Two opposed shoes lock a swinging table by entering 60° vees in an aluminium drum, hard-coated and 20 mm thick. Each screws into the end of a 10 mm cylinder rod, M6 inside and 12 mm deep, which may turn about its own axis and pulls the shoe back by 8 mm. A compression spring of 16 mm outside and 12.8 mm inside diameter surrounds rod and shoe; it needs 24 mm between the cylinder's face and its seat on the shoe when retracted, of which the rod takes up 6 mm. The spring pushes with 67 N when locked, and the drum can then press sideways on the tip with 170 N. Forty a year, indoors.

Since the rod can turn, the tip is a cone: it fits the vee at any angle, where a wedge would need a guide. The cone has the vee's 60° and a nose of 4 mm radius, and at 16 mm across its base it stays within the drum's 20 mm.

Behind it, a 20 mm collar, 3 mm thick, seats the spring. The 12 mm stem guides the spring with 0.4 mm clearance each side, and its 18 mm length plus the rod's 6 mm makes up the 24 mm.

The stem's shoulder beds on the rod's end, so the tightened joint, and not the M6 stud alone, resists the sideways load. The stud is 10 mm long. A 3 mm cross hole takes a bar for tightening.

C45 is turned in two chuckings and blackened.

The model, in CadQuery:

```python
"""Cage shoe."""

from math import cos, radians, sin, tan
import cadquery as cq

PITCH = {2: 0.4, 3: 0.5, 4: 0.7, 5: 0.8, 6: 1, 8: 1.25, 10: 1.5, 16: 2}  # ISO metric coarse

VEE_APEX = 27
VEE_ANGLE = 30
SHOE_D = 20
SHOE_T = 3
SHOE_STEM = 12
SHOE_NECK = 18
NOSE_L = 10
NOSE_R = 4
SHOE_L, NOSE_SEAT = SHOE_NECK + SHOE_T + NOSE_L, VEE_APEX + NOSE_R / sin(radians(VEE_ANGLE)) - NOSE_R


def stud(d, length):
    """Half section of a threaded stud under z = 0, from its tip, with chamfer and relief."""
    r, p = d / 2, PITCH[d]
    return [(r - 0.8 * p, -length), (r, 0.8 * p - length), (r, -2), (r - 0.8 * p, -2), (r - 0.8 * p, 0)]


def bar_outline(d, z0, z1, edge=0.5):
    return [(d / 2 - edge, z0), (d / 2, z0 + edge), (d / 2, z1 - edge), (d / 2 - edge, z1)]


STUD_L = 10
NOSE_BASE = (NOSE_SEAT + NOSE_L - VEE_APEX) * tan(radians(VEE_ANGLE))
NOSE_MID = radians((90 + VEE_ANGLE) / 2)  # halfway along the arc of the nose
SHOE_NOSE = [(NOSE_BASE, SHOE_L - NOSE_L), (NOSE_R * cos(radians(VEE_ANGLE)), SHOE_L - NOSE_R * (1 - sin(radians(VEE_ANGLE))))]
SHOE_OUTLINE = stud(6, STUD_L) + [(SHOE_STEM / 2 - 0.5, 0), (SHOE_STEM / 2, 0.5), (SHOE_STEM / 2, SHOE_NECK), *bar_outline(SHOE_D, SHOE_NECK, SHOE_NECK + SHOE_T)]

shoe = (
    cq.Workplane("XZ")
    .polyline([(0, -STUD_L), *SHOE_OUTLINE, *SHOE_NOSE])
    .threePointArc((NOSE_R * cos(NOSE_MID), SHOE_L - NOSE_R * (1 - sin(NOSE_MID))), (0, SHOE_L))
    .close()
    .revolve(360, (0, 0), (0, 1))
)

# tommy hole
tommy_hole = cq.Workplane("XZ", origin=(0, 0, SHOE_NECK - 5)).circle(3 / 2).extrude(SHOE_STEM, both=True)

result = shoe.cut(tommy_hole)
```
